- Needed: 50 a year, for a small quadcopter whose deck has a wider hole pattern than its flight controller.
- Datum: centre of the part, in plan.
- Below: four deck bosses, 6 mm across and 3.8 high, with M3 screws at ±15.25, ±15.25. A receiver on the deck between them stands 2.8 high and reaches y ±5.5.
- Above: a controller board 26 mm square and 1 thick, with M2.5 holes at ±10, ±10 and parts up to 1.5 deep on its underside. The stock screws are M2.5 × 8 with nuts 2 high.
- A cover 36.5 mm square, with 3 mm corner radii, stands on the part's edge and shares the M3 screws.
- Loads are the screws' clamp and a 3 g board. Dry outdoor use.

With a 3 g board to carry, strength hardly matters; the hole patterns and the screw length set the shape. It prints flat in PLA, bosses up, with no tool to pay for.

The outline is 36.5 mm square with 3 mm corners, so the cover's rim lands fully on it. The plate is 1.6 mm thick, and tapered bosses lift the board 3.2 mm, which leaves 1.7 mm under its deepest part. Board, boss, plate and nut add up to 1 + 3.2 + 1.6 + 2 = 7.8 mm, so an M2.5 × 8 screw just fills its nut.

The nuts hang 2 mm into the 3.8 mm space below, outside the receiver's width. The middle is open, 20.6 mm square with a round lobe on each side, and the bosses stand in the opening's corners.

CAD program (build123d, mm):

```python
"""Adapter plate."""

from build123d import *

UP = (Align.CENTER, Align.CENTER, Align.MIN)
M2_5_CLEAR = 2.9
M3_CLEAR = 3.3
CORNERS = [(1, 1), (-1, 1), (-1, -1), (1, -1)]
SMALL_PATTERN, LARGE_PATTERN = 20, 30.5  # the standard 20 x 20 and 30.5 x 30.5 board patterns
DECK_W, DECK_R, ADAPTER_T = 36.5, 3, 1.6
FC_BOSS_D, FC_BOSS_TOP, FC_BOSS_H = 7, 6, 3.2
OPENING_W, OPENING_LOBE_D, OPENING_LOBE_AT = 20.6, 7, 10.8


def square(pitch):
    """The four places of a square hole pattern."""
    return [(sx * pitch / 2, sy * pitch / 2) for sx, sy in CORNERS]


with BuildPart() as adapter:
    with BuildSketch():
        RectangleRounded(DECK_W, DECK_W, DECK_R)
        Rectangle(OPENING_W, OPENING_W, mode=Mode.SUBTRACT)
        with PolarLocations(OPENING_LOBE_AT, 4):
            Circle(OPENING_LOBE_D / 2, mode=Mode.SUBTRACT)
        with Locations(*square(LARGE_PATTERN)):
            Circle(M3_CLEAR / 2, mode=Mode.SUBTRACT)
    extrude(amount=ADAPTER_T)
    with Locations(*square(SMALL_PATTERN)):
        Cone(FC_BOSS_D / 2, FC_BOSS_TOP / 2, ADAPTER_T + FC_BOSS_H, align=UP)
        Hole(M2_5_CLEAR / 2)

result = adapter.part
```
